- Closes one end of a two-cylinder air actuator and carries the bolts that stop its pistons.
- Datum: the cover's seat in the block; positions are (across, up) from the block's centreline and underside.
- Pocket round it: 28.4 wide, from 0.8 to 15.6 up, 3.8 deep, upper corners sloped.
- Stop bolts: M4, set by hand, at (±6.3, 9.2). A piston lands on one with 260 N, between 1.0 and 7.6 inside the seat as set. With a bolt missing, the piston must be caught before 0.7 inside.
- Under each bolt's nut: an 11.5 sealing washer on the outer face.
- Rubber gaskets round both 8.4 cylinder mouths need flat pressure; air at 0.7 MPa.
- Block threads: M2 at (0, 12.6), (±3.3, 3.2) and (±12.2, 6.4).
- 3,000 a year.

The bolts land on this cover, so thread length and stiffness decide it. I mill it from 6061-T6, 4 thick, and anodise it.

A boss 6 across and 0.9 high surrounds each bolt on the inside. It lengthens the M4 thread to 4.9, and if the bolt is missing it catches the piston 0.9 inside the seat, before the 0.7 limit. It stands well inside the cylinder's mouth, clear of the gasket.

Each bolt lies roughly midway between the upper M2 screw and an outer one, so a 260 N landing gives each about 130 N. The screws are socket heads, for their preload. They sit in 4.2 counterbores 2.1 deep, which keeps them below the washers that overlap all five.

Four of the counterbores lie so near the edge that they would break through or leave a 0.2 sliver. I run them out to the edge as open notches. The outline is 0.1 smaller than the pocket all round.

The model, in build123d:

```python
"""Stop cover, with its seat at z = 0 and its outer face toward +z. Y and Z in the names are across and up the block, drawn here as x and y."""

import math
from build123d import *

EDGE = 0.2  # broken edges
BODY_W = 30
BORE_Y, BORE_Z = 6.3, 9.2
POCKET_CORNER = 3.2
POCKET_HALF = [(14.2, 0.8), (14.2, 7.6), (8.4, 15.6)]
LOWER_SCREWS = [(-3.3, 3.2), (3.3, 3.2)]
OUTER_SCREWS = [(-12.2, 6.4), (12.2, 6.4)]  # each stop bolt lies midway between one of these and the upper screw
STOP_SCREWS = [(0, 12.6), *LOWER_SCREWS, *OUTER_SCREWS]
COVER_T, COVER_PLAY = 4, 0.1
BOSS_D, BOSS_H = 6, 0.9  # catches the piston if its bolt is missing, before the limit of 0.7 inside the seat
HEAD_NOTCHES = [*[[(y, z), (y, 0)] for y, z in LOWER_SCREWS],
                *[[(y, z), (math.copysign(BODY_W / 2, y), z)] for y, z in OUTER_SCREWS]]
SMALL_CAP_CBORE_D, SMALL_CAP_CBORE_DEPTH = 4.2, 2.1
PAN_CLEAR_D = 2.2
BOLT_THREAD = 4


def pocket_outline(inset=0):
    with BuildSketch() as outline:
        Polygon(*POCKET_HALF, *[(-y, z) for y, z in reversed(POCKET_HALF)], align=None)
        fillet(outline.vertices(), POCKET_CORNER)
        if inset:
            offset(amount=-inset)
    return outline.sketch


def strip(points, width):
    """Round-ended slots from point to point."""
    with BuildSketch() as slots:
        for a, b in zip(points, points[1:]):
            run = Vector(b) - Vector(a)
            with Locations(Vector(a) + run / 2):
                SlotCenterToCenter(run.length, width, rotation=math.degrees(math.atan2(run.Y, run.X)))
    return slots.sketch


with BuildPart() as cover:
    extrude(pocket_outline(COVER_PLAY), COVER_T)
    chamfer(cover.edges().filter_by(Plane.XY), EDGE)
    with Locations((BORE_Y, BORE_Z), (-BORE_Y, BORE_Z)):
        Cylinder(BOSS_D / 2, BOSS_H, align=(Align.CENTER, Align.CENTER, Align.MAX))
        Hole(BOLT_THREAD / 2)
    with Locations(*[(*screw, COVER_T) for screw in STOP_SCREWS]):
        CounterBoreHole(PAN_CLEAR_D / 2, SMALL_CAP_CBORE_D / 2, SMALL_CAP_CBORE_DEPTH)
    for notch in HEAD_NOTCHES:
        extrude(Plane.XY.offset(COVER_T) * strip(notch, SMALL_CAP_CBORE_D), SMALL_CAP_CBORE_DEPTH, dir=(0, 0, -1), mode=Mode.SUBTRACT)

result = cover.part
```
